- The water inlet on the tail of an underwater robot: joins the supply hose to an inner feed pipe and gives off a small side flow.
- Datum: the mounting face, on the pipe's axis, z outward.
- Bolts to a hull pad with four blind M6 threads, 13 mm deep, on 52 × 26 mm.
- The feed pipe ends in a 19.9 mm head with an O-ring. It needs a socket 20 mm across and 16 mm deep, in which it floats by 3 mm.
- Hose: G3/4 union on a 60° cone, 22.9 mm at its mouth.
- Side flow: upward, G3/8, axis at z 22; a sealing lock nut needs a flat 33 mm above the datum axis.
- 113 bar, 120 l/min; hose pull 1,000 N. Sea water.
- Number a year: 40.

Hose thread, cone, through bore and pipe socket share one axis, so this is a lathe job in 316 bar. The socket is bored in the same chucking as the mounting face, which keeps it square to the hull.

The body is 76 mm across and 44 mm long, and the nipple adds 26 mm. Four M6 × 55 screws run the full length of the body and enter the pad by 11 mm. Water in the socket pushes it off with 11.3 × π/4 × 20² = 3.55 kN, and the hose adds 1 kN. That makes 1.14 kN a screw, well under its preload of about 7 kN.

The through bore is 14 mm. The side port is tapped from a milled flat, on which the lock nut seals. Only a 5 mm hole joins it to the main bore, as the side flow is small. That leaves about 10 mm of metal between port and bore.

CAD program (CadQuery, mm):

```python
"""Branch. Bolted to the tail, it takes the hose on its G3/4 nipple and leads its twist and pull into the hull. It holds the feed pipe in, and taps the counter-jet's water."""

import math
import cadquery as cq

LEAD = 0.5
G38_D, G38_PITCH, G38_DRILL = 16.66, 1.337, 15.5
G34_D = 26.44
CLEAR_M6 = 6.6
INLET_SCREWS = (52, 26)
BRANCH_D, BRANCH_L, BRANCH_UNDER, RISER_OUT, RISER_SEAT = 76, 44, 26, 22, 33  # the branch sits outside the tail
SOCKET_D, SOCKET_L, BRANCH_BORE, BLEED_D = 20, 16, 14, 5  # the feed pipe's sockets
NIPPLE_L = 26
HOSE_CONE_D = 22.9
PIPE_THREAD_L = 11


def chamfered(points):
    """The corners of a turned section (radius, z); a third number breaks that corner."""
    out = []
    for before, (r, z, *size), after in zip(points[-1:] + points, points, points[1:] + points[:1]):
        for other in (before, after) if size else ():
            step = size[0] / math.dist((r, z), other[:2])
            out.append((r + (other[0] - r) * step, z + (other[1] - z) * step))
        out += [] if size else [(r, z)]
    return out


BRANCH_END, HOSE_CONE_L = BRANCH_L + NIPPLE_L, (HOSE_CONE_D - BRANCH_BORE) / 2 / math.tan(math.radians(30))
BRANCH = [(SOCKET_D / 2 + 0.8, 0), (BRANCH_D / 2, 0, LEAD), (BRANCH_D / 2, BRANCH_L, 1), (G34_D / 2, BRANCH_L, 1.5), (G34_D / 2, BRANCH_END, 1.2), (HOSE_CONE_D / 2, BRANCH_END),
          (BRANCH_BORE / 2, BRANCH_END - HOSE_CONE_L), (BRANCH_BORE / 2, SOCKET_L), (SOCKET_D / 2, SOCKET_L), (SOCKET_D / 2, 2)]

# the riser's port (radius, depth): thread at its major diameter, flat-bottomed drilling, bleed with its drill point
THREAD_L = PIPE_THREAD_L + 2
DRILL_L = THREAD_L + 2 * G38_PITCH
BLEED_L = RISER_SEAT - BRANCH_BORE / 2
RISER_PORT = [(0, 0), (G38_D / 2, 0), (G38_D / 2, THREAD_L), (G38_DRILL / 2, THREAD_L), (G38_DRILL / 2, DRILL_L),
              (BLEED_D / 2, DRILL_L), (BLEED_D / 2, BLEED_L), (0, BLEED_L + BLEED_D / 2 / math.tan(math.radians(59)))]

envelope = (
    cq.Workplane("XY")
    .box(2 * BRANCH_D, BRANCH_UNDER + RISER_SEAT, 4 * BRANCH_L, centered=(True, False, True))
    .translate((0, -BRANCH_UNDER, 0))
)
riser_port = (
    cq.Workplane(cq.Plane(origin=(0, RISER_SEAT, RISER_OUT), xDir=(-1, 0, 0), normal=(0, 0, 1)))
    .polyline(RISER_PORT)
    .close()
    .revolve(360, (0, 0, 0), (0, 1, 0))
)
screw_holes = (
    cq.Workplane("XY")
    .rarray(*INLET_SCREWS, 2, 2)
    .circle(CLEAR_M6 / 2)
    .extrude(BRANCH_L)
)

result = (
    cq.Workplane("XZ")
    .polyline(chamfered(BRANCH))
    .close()
    .revolve(360, (0, 0, 0), (0, 1, 0))
    .intersect(envelope)
    .cut(riser_port)
    .cut(screw_holes)
)
```
